Sealing the filler of a drone's chemical tank takes a ring between a screw cap and the rim of the neck. The rim is flat, 95 mm inside and 103.8 mm outside, and a tight cap leaves 2.8 mm above it; behind the cap's thread, whose crests leave a 105 mm bore, is a groove 110.4 mm across and 5 mm high next to the sealing face. The cap is closed by a gloved hand many times a day, a valve in the cap lets air in but nothing out, so sloshing liquid and the pressure of a tank warmed by the sun press on the seal, and the ring must not drop out when the cap is off. 3,000 a year.

Hand force has to seat a ring about 100 mm across, so the material must be soft. Solid rubber would need far more force for the same squeeze. I choose closed-cell EPDM sponge, 4 mm thick. The cap presses it to 2.8 mm, a squeeze of 30 percent, which takes up an uneven rim. About 70 N does it: spread over some 1,150 mm² of rim that is only 0.06 MPa. A tank shut at 20 °C and warmed to 50 °C gains about 0.02 MPa, half from its air (0.1 MPa x 30/293) and half from water vapour, so the ring still presses three times as hard as the tank.

The outside is 110.5 mm, a touch over the groove. The ring is folded in past the thread and springs out behind the 105 mm crests, so it stays in the cap without glue. Its width is 7 mm, which brings the inner edge to 96.5 mm. That covers most of the rim and keeps the sponge out of the mouth. A steel-rule die cuts it from sheet in one stroke.

CAD program (build123d, mm):

```python
"""Filler gasket. Closed-cell EPDM sponge, which 70 N seats; it is caught in the thread's relief."""

import math
from typing import NamedTuple
from build123d import *

FLANK = 15
BACKLASH = 0.4
RELIEF = 0.1
SPONGE_T = 4
CUT = Mode.SUBTRACT


def tan(degrees):
    return math.tan(math.radians(degrees))


class CapThread(NamedTuple):
    """d: over the neck's crests; overlap and play are radial; start: where the neck's ridge begins in a tight cap."""

    d: float
    pitch: float
    overlap: float
    play: float
    start: float
    turns: int = 2
    run_out: float = 30  # degrees of the chamfers on which the cap's thread ends blunt

    @property
    def minor(self):
        return self.d / 2 - self.overlap

    @property
    def major(self):
        return self.d / 2 + self.play

    @property
    def neck(self):
        return self.minor - self.play

    def ridge(self, radius, wider=0):
        """A point on the ridge's flank, as (radius, half width)."""
        return radius, (self.pitch - BACKLASH) / 4 + wider / 2 + ((self.d - self.overlap) / 2 - radius) * tan(FLANK)


FILLER_THREAD = CapThread(109, 5, 2, 0.6, -18, run_out=45)
d = 2 * (FILLER_THREAD.major + RELIEF) + 0.1
wall = 7
length = SPONGE_T

with BuildPart() as tube:
    with BuildSketch():
        Circle(d / 2)
        Circle(d / 2 - wall, mode=CUT)
    extrude(amount=length)

result = tube.part
```
